This piece joins a pivot base to the end of a small moving coil and keeps the two electrically apart. The base is live at up to 3.5 V. The coil's metal carrier must not touch it, nor may the winding.

Take the carrier's rims as z = 0 and the swing axis as centre. The two rims are 0.3 mm thick and 4.4 mm over their outer faces, flat to 5.7 mm either side of centre. The winding between them ends 0.1 mm below. On the centre line each rim rises into a horn 2 mm wide; the horns' inner faces are 3.8 mm apart. At each end of the swing a rim's outer face comes to rest against a stop pin 1 mm in diameter, 4.8 mm from centre along the coil. At one end of the coil the pins reach past this piece, which must not touch them.

The brass base has a 3.2 mm flange, which must sit at z = 0.5, and a spigot 2 mm in diameter and 0.4 mm long. It has to be centred on the axis. One coil end, thickened to 0.1 mm, must come up through the piece to reach the flange. The moving parts weigh 0.6 g in all. We use 800 a year.

An insulator that must be flat, thin and accurate in outline suits phenolic laminate, laser-cut from 0.5 mm sheet. The sheet's thickness sets the flange height directly, and all the locating edges come from one pass.

Two notches, 2.1 mm wide with floors 3.7 mm apart, fit between the horns with 0.05 mm a side. They fix the piece both ways and in rotation. A 2.1 mm hole centres the spigot, which ends 0.1 mm short of the underside and so 0.2 mm above the winding.

The strip is 14 mm long and 4.1 mm wide at its ends, enough to bridge both rims. It widens to 5.4 mm in the middle, where the notches take material away; 0.8 mm remains between each notch and the hole. The taper from middle to ends stays 0.13 mm clear of a stop pin when the rim rests on it. The coil end passes through a 0.6 mm hole 2.8 mm from the axis, 0.9 mm outside the flange, and is soldered to the base before that is glued down.

The part in OpenSCAD (millimetres):

```openscad
// Coil saddle.

$fn = 96;

FORMER_W = 4.4;
FORMER_T = 0.3;
HORN_W = 2;
WINDING_W = FORMER_W - 2 * FORMER_T;
SADDLE_L = 14;
SADDLE_T = 0.5;
SADDLE_W = 4.1;
SADDLE_MIDDLE_W = 5.4;
SADDLE_MIDDLE_L = 4.4;
SADDLE_PLAY = 0.1;  // at the horns and at the spigot
TAIL_HOLE_D = 0.6;
TAIL_HOLE_X = 2.8;
SPIGOT_D = 2;

module saddle_outline() {
    end = [SADDLE_L / 2, SADDLE_W / 2];
    middle = [SADDLE_MIDDLE_L / 2, SADDLE_MIDDLE_W / 2];
    upper_edge = [
        end,
        [end[0] - middle[0], end[1]],
        middle,
        [-middle[0], middle[1]],
        [middle[0] - end[0], end[1]],
        [-end[0], end[1]]
    ];

    difference() {
        polygon(concat(upper_edge, [for (p = upper_edge) -p]));
        for (side = [-1, 1])
            translate([0, side * (WINDING_W - SADDLE_PLAY + HORN_W) / 2])
                square([HORN_W + SADDLE_PLAY, HORN_W], center = true);
        circle(d = SPIGOT_D + SADDLE_PLAY);
        translate([TAIL_HOLE_X, 0])
            circle(d = TAIL_HOLE_D);
    }
}

linear_extrude(height = SADDLE_T)
    saddle_outline();
```
